A small robot car hangs its four gear motors under a flat deck. Two of these pieces, one on each side of a gearbox, carry each motor.

Heights are from the motor's shaft axis.
- Gearbox: 18.8 mm wide, top at +11.2, with two Ø3.2 through holes at +8.75 and −8.75 mm, both 20.5 mm along the car from the shaft's axis.
- Deck: black acrylic sheet, nominally 3 mm but 2.6 to 3.4 mm as delivered; underside at +11.5, top at +14.5.
- Deck openings for the pair: both 12.0 mm long. The inner one is a slot 3.4 mm wide, the outer one a notch 1.6 mm deep in the deck's edge, with 18.88 mm of deck between them.
- Circuit boards start 6 mm above the deck. The floor is at −32.5.
- Worst load: 18 N upward on the wheel, 19.6 mm outside the gearbox's face.
- Pupils fit it with hand tools.
- 24,000 a year.

The piece is flat, so I laser-cut it from the deck's own 3 mm acrylic. It needs no tool.

It is a T. The 11.8 mm stem drops through the 12.0 mm opening, and the 16 mm head rests on the deck with 2 mm on each side. The head is 3 mm high, half the room under the boards. With the pair's middles 21.8 mm apart, 18 N on the wheel pushes the outer holder up with about 33 N and pulls the inner one down with 15 N. The inner head hangs on the deck. The outer one relies on clamping, so two M3 screws through the gearbox squeeze the pair against gearbox and deck strip together. That strip is only 0.08 mm wider than the gearbox, which the sheet can flex. The wheel's axis is 20.5 mm along the car from the screws, so the 18 N also twists the pair in its own plane, with 369 N mm. If the clamping slips under either load, the gearbox's top meets the deck within 0.3 mm and stops there.

Thicker or thinner deck sheet shifts the head by up to 0.4 mm, so the screw holes are 3.3 mm wide and 4.1 mm long. The stem ends 5 mm below the lower hole's middle, 18.7 mm above the floor.

CAD program (build123d, mm):

```python
"""Motor holder. T-shaped holder; the origin is level with the axle, y is height and z runs through the sheet."""

from build123d import *

M3_CLEAR = 3.3
SHEET, DECK_Z = 3, 44  # each pair of motor holders grips the deck, and the flat of its upper nut sets the height
DECK_TOP = DECK_Z + SHEET
TYRE_D = 65
AXLE_Z = TYRE_D / 2
FIXING_PITCH = 17.5
HOLDER_W = 11.8
HOLDER_HEAD = (16, 3)
HOLDER_FOOT = 5
SHEET_SCATTER = 0.4  # the deck's slots and the holders' long holes take sheet of 2.6 to 3.4

neck, foot = DECK_TOP - AXLE_Z, -FIXING_PITCH / 2 - HOLDER_FOOT
with BuildPart() as holder:
    with BuildSketch() as plan:
        with Locations((0, foot)):
            Rectangle(HOLDER_W, neck - foot, align=(Align.CENTER, Align.MIN))
        with Locations((0, neck)):
            Rectangle(*HOLDER_HEAD, align=(Align.CENTER, Align.MIN))
        fillet([v for v in plan.vertices() if abs(v.Y - neck) > 1], 1)
        with GridLocations(0, FIXING_PITCH, 1, 2):
            SlotCenterToCenter(2 * SHEET_SCATTER, M3_CLEAR, rotation=90, mode=Mode.SUBTRACT)
    extrude(amount=SHEET)

result = holder.part
```
